A robot of about 0.46 kg runs indoors on two endless tracks, and 6,000 are needed a year. Each runs round two smooth drums of 19.9 mm radius whose axles are 86 mm apart, adjustable by 2 mm either way, and 22.5 mm above the floor.

The drums have a middle groove for guidance: floor at radius 16, 6.8 wide at the rim and 5.6 at the floor. Flanges 43.5 mm across stand 18.2 mm apart on both sides of the seat and must not touch the floor.

One drum drives, by friction alone. Even with dust (friction 0.4) it has to pass more than the 1.8 N at which a track slips on the floor. The drum's shaft bears at most 5 N. A blocked track should slip before the motor stalls at 5.5 N.

Tension settles this piece: enough for grip, yet under 5 N on the shaft. The loop is moulded for 85.4 mm centres and a 19.75 mm radius. Under the tread grooves it measures 17.6 x 1.95 mm, or 34 mm², but they take up only 1.2 mm of each 6.27 mm; the rest has 47 mm². Together they stretch like 44 mm². Moulded for 85 mm centres, the loop would be stretched by 1 % at 86 mm, and each run would pull 44 mm² x 7 MPa x 0.0098 = 3.0 N. That would load the shaft with 6.0 N, which is 1 N too much, and a clean drum could stall the motor before it slips.

So the loop is moulded 0.4 mm longer between the centres, and the idler is clamped 1.1 mm beyond where the track is just taut, which is nominally at 86 mm, the middle of its adjustment. Stretched by 0.73 %, each run then pulls 44 mm² x 7 MPa x 0.0073 = 2.25 N. That loads the shaft with 4.5 N and passes about 2.5 N on a dusty drum, more than floor slip. Even a clean drum can't pass more than 4.5 N, so a blocked track slips before the motor stalls.

Natural rubber of 70 Shore A is pressed as a closed loop, which leaves no joint. The mould parts through the middle of the width, which therefore varies by about 0.35 mm either way. At 18 mm the track would have only 0.2 mm to spare between the flanges, and a wide one would rub on both. So it is 17.6 mm wide: even at 17.95 mm it has 0.25 mm to spare, and the lost width takes only 2 % off the pull.

The band is 2.75 mm thick and keeps the flanges 0.75 mm off the floor. Its 48 inner teeth only guide; they are 3.3 mm high, 0.6 mm short of the groove's floor, and taper by 8°. Tread grooves 1.2 mm wide and 0.8 mm deep lie over the teeth, and the tread's edges are bevelled.

The model, in build123d, shows the loop as moulded:

```python
"""Track. The loop lies in XY, its width along z."""

import math
from build123d import *

AXLE_Z = 22.5
WHEELBASE = 86
DRUM_R = 19.9
TRACK_W = 17.6  # varies by 0.35 either way, between flanges 18.2 apart
# The idler is clamped 1.1 beyond where the track is just taut
TRACK_SHORT, TRACK_TIGHT = 0.6, 0.15  # between the centres, and on the radius
TRACK_CENTRES = WHEELBASE - TRACK_SHORT  # drawn as moulded
TRACK_R = DRUM_R - TRACK_TIGHT
TEETH = 48
TOOTH_L, TOOTH_W, TOOTH_H, TOOTH_TAPER = 3.2, 5.4, 3.3, 8
TREAD_GAP, TREAD_DEPTH, TREAD_BEVEL, TREAD_DROP = 1.2, 0.8, 2.5, 0.55


def polar(r, angle):
    return r * math.cos(math.radians(angle)), r * math.sin(math.radians(angle))


def along_track(radius):
    """One place a tooth round the loop, x along it and y pointing outward."""
    neutral = (TRACK_R + AXLE_Z - TREAD_DEPTH) / 2
    half = TRACK_CENTRES + math.pi * neutral
    places = []
    for k in range(TEETH // 2):
        run = (k + 0.5) * 2 * half / TEETH
        turn = math.degrees(max(run - TRACK_CENTRES, 0) / neutral)
        x, y = polar(radius, 90 - turn)
        places.append(Location((min(run, TRACK_CENTRES) - TRACK_CENTRES / 2 + x, y), -turn))
    return places + [Rot(0, 0, 180) * p for p in places]


with BuildPart() as tooth:
    with BuildSketch(Plane.XZ.offset(-0.3)):
        Rectangle(TOOTH_L, TOOTH_W)
    extrude(amount=TOOTH_H + 0.3, taper=TOOTH_TAPER)
with BuildPart() as track:
    with BuildSketch():
        SlotCenterToCenter(TRACK_CENTRES, 2 * AXLE_Z)
    extrude(amount=TRACK_W / 2 - TREAD_BEVEL, both=True)
    for face in track.faces().filter_by(Plane.XY):
        extrude(face, amount=TREAD_BEVEL, taper=math.degrees(math.atan(TREAD_DROP / TREAD_BEVEL)))
    with BuildSketch():
        SlotCenterToCenter(TRACK_CENTRES, 2 * TRACK_R)
        with Locations(*along_track(AXLE_Z)):
            Rectangle(TREAD_GAP, 2 * TREAD_DEPTH)
    extrude(amount=TRACK_W, both=True, mode=Mode.SUBTRACT)
    with Locations(*along_track(TRACK_R)):
        add(tooth.part)

result = track.part
```
